Design the front lid of the thermal camera's housing. It closes the housing and holds the germanium pane that the camera looks through.

Datum: the lens axis and the plane where the lid's inner face lies. The housing is an aluminium tube, 91 mm wide and 105 high with 5 mm corners, with M3 threads at ±38.5 and ±45.5 mm. A gasket lies between tube and lid. The pane is 52 mm in diameter and 3 mm thick, costly and easily scratched. Behind the plane, the lens is 44 mm across, ends at 5.3 mm and has a 36 mm opening. Nothing may touch it or cut into its view.

The housing is out in the room, where pipes drip and hands wipe it. The robot gets knocked about in transport. One a robot makes 100 a year.

The pane needs a deep, true seat, but the lid should stay thin. So I mill it from 6061-T6: a 3 mm plate, 91 by 105 mm, with a round boss of 59 mm behind it.

The pane sits in a 52.4 mm rebate, which leaves 0.2 mm all round for glue. It rests on a ledge that laps it by 5 mm and is 2 mm thick. Its face lies 2 mm under the lid's, so a flat surface or a passing edge meets aluminium before germanium.

That depth takes the boss 4.15 mm behind the plane, 1.15 mm short of the lens. The clear opening is 42 mm, wider than the lens's 36 mm.

Four countersunk M3 holes match the tube's threads, so no heads stand proud when the lid is wiped. Milling from both sides gives the rebate and the boss; a mould or casting would not pay at 100 a year. The lid is powder coated.

The model, in build123d:

```python
"""Thermal front."""

import math
from build123d import *

CUT = Mode.SUBTRACT
CLEAR = {2.5: 2.9, 3: 3.4, 4: 4.5, 5: 5.5, 6: 6.6, 8: 9}  # clearance holes
BOND = 0.15
POD = (119, 91, 105)
POD_SCREW_IN = 7
WINDOW_D, WINDOW_T, WINDOW_GAP, WINDOW_LEDGE, THERMAL_RECESS = 52, 3, 0.2, (5, 2), 2  # the gap all round a pane; the lap and thickness of its ledge
WIPER_AT = (-31, 36)
WIPER_SEAL = (3, 7, 3)


def turning(points):
    """+1 if the outline runs counter-clockwise."""
    return math.copysign(1, sum(a[0] * b[1] - a[1] * b[0] for a, b in zip(points, points[1:] + points[:1])))


def outline(points, plane=Plane.XY, radius=0, inside=0):
    """A face from its corners, with a radius on the outside corners and another on the inside ones."""
    bend = lambda a, b, c: turning(points) * (Vector(b) - Vector(a)).normalized().cross((Vector(c) - Vector(b)).normalized()).Z
    bends = [(b, bend(a, b, c)) for a, b, c in zip(points[-1:] + points, points, points[1:] + points[:1])]
    with BuildSketch() as sketch:
        Polygon(*points[::int(turning(points))], align=None)
        for size, way in ((radius, 1), (inside, -1)):
            corners = [v for v in sketch.vertices() if any(b * way > 0.02 and (Vector(p) - Vector(v)).length < 1e-5 for p, b in bends)]
            if size and corners:
                fillet(corners, size)
    return plane * sketch.sketch.face()


def prism(points, plane, start=-500, end=500, radius=0, inside=0):
    """An outline drawn out along its plane's normal. Plane.XZ takes (x, z) and runs toward -y; Plane.YZ takes (y, z)."""
    return Solid.extrude(outline(points, plane.offset(start), radius, inside), plane.z_dir * (end - start))


def rod(start, way, d, length):
    return Solid.make_cylinder(d / 2, length, Plane(start, z_dir=way))


def spot(x, y, z, way=(0, 0, 1)):
    """A place whose z axis points along way: out of a hole, or from a screw's tip to its head."""
    return Location(Plane((x, y, z), z_dir=way))


def spun(profile):
    """A solid of revolution about z from its (radius, z) corners."""
    return Solid.revolve(outline(profile, Plane.XZ), 360, Axis.Z)


def cut_at(tool, places):
    add([place * tool for place in places], mode=CUT)


def drill(d, depth, places, over=0):
    cut_at(rod((0, 0, over), (0, 0, -1), d, depth + over), places)


def countersink(size, depth, places):
    """For ISO 10642."""
    r, head = CLEAR[size] / 2, 1.12 * size
    cut_at(spun([(0, 0), (head, 0), (r, r - head), (r, -depth), (0, -depth)]), places)


def seat(d, depth, place, lead=0.5):
    """A bore with a lead-in chamfer."""
    cut_at(spun([(0, 0), (d / 2 + lead, 0), (d / 2, -lead), (d / 2, -depth), (0, -depth)]), [place])


def plate(length, width, z0, z1, radius, x=0, y=0):
    corners = [(x + a * length / 2, y + b * width / 2) for a, b in ((1, 1), (-1, 1), (-1, -1), (1, -1))]
    return prism(corners, Plane.XY, z0, z1, radius)


def rectangle(u, v, width, height):
    return [(u + a * width / 2, v + b * height / 2) for a, b in ((1, 1), (-1, 1), (-1, -1), (1, -1))]


def pod_corners():
    return rectangle(0, 0, POD[1] - 2 * POD_SCREW_IN, POD[2] - 2 * POD_SCREW_IN)


def wiper_screws(z):
    return [spot(WIPER_AT[0] + x, WIPER_AT[1], z) for x in (9, 17)]


recess = THERMAL_RECESS
wiper = False

with BuildPart() as lid:
    add(plate(POD[1], POD[2], 0, 3, 5))
    countersink(3, 3, [spot(y, z, 3) for y, z in pod_corners()])
    if recess is not None:
        depth, (lap, ledge) = recess + WINDOW_T + BOND, WINDOW_LEDGE
        add(rod((0, 0, 3), (0, 0, -1), WINDOW_D + 7, depth + ledge))
        drill(WINDOW_D - 2 * lap, depth + ledge, [spot(0, 0, 3)])
        seat(WINDOW_D + 2 * WINDOW_GAP, depth, spot(0, 0, 3), 0.3)
    if wiper:
        drill(WIPER_SEAL[1], 3, [spot(*WIPER_AT, 3)])
        drill(2.4, 3, wiper_screws(3))

result = lid.part
```
